Inside the base of an indoor robot, a lid plate sits 49 mm above the chassis plate, and two pillars tie the plates together. Each pillar meets both plates squarely and takes one M6 x 16 screw at each end on a common axis, through 4 mm of chassis below and 5 mm of lid above. If staff lift the 55 kg robot by its base cover, which is screwed to the lid, each pillar carries 270 N in tension; 3,000 are needed a year.

The plates fix the length at 49 mm, which leaves the section and the threads to choose. I saw the pillar from 16 mm square 6061 aluminium bar, so the only machining left is drilling and tapping the two ends. The square leaves 5 mm of metal beside an M6 thread, and 270 N over some 228 mm² is only about 1 MPa.

Both ends are threaded 14 mm deep. The lower screw enters 12 mm and the upper 11 mm, so neither bottoms before it clamps. The drill runs 4 mm beyond the thread to leave room for the tap and its chips, and 13 mm of solid bar remains between the two holes. Tumbling takes off the saw burrs, so that the ends seat flat.

The model, in CadQuery:

```python
"""Lid pillar. It ties the chassis to the lid."""

import cadquery as cq

WALL = 3
TAP_DRILL = {3: 2.5, 4: 3.3, 5: 4.2, 6: 5, 8: 6.8, 10: 8.5}
DECK = 5
BASE_TOP = 179
CHASSIS_Z = 118
CHASSIS_T = 4
LID_Z = BASE_TOP - WALL - DECK
FLOOR = CHASSIS_Z + CHASSIS_T
CHIP_ROOM = 4
BLOCK_THREAD = 14
PILLAR = (16, 16, LID_Z - FLOOR)

pillar = (
    cq.Workplane("XY")
    .box(*PILLAR, centered=(True, True, False))
    .faces(">Z")
    .workplane()
    .cboreHole(TAP_DRILL[6], 6, BLOCK_THREAD, depth=BLOCK_THREAD + CHIP_ROOM)
    .faces("<Z")
    .workplane()
    .cboreHole(TAP_DRILL[6], 6, BLOCK_THREAD, depth=BLOCK_THREAD + CHIP_ROOM)
)

result = pillar
```
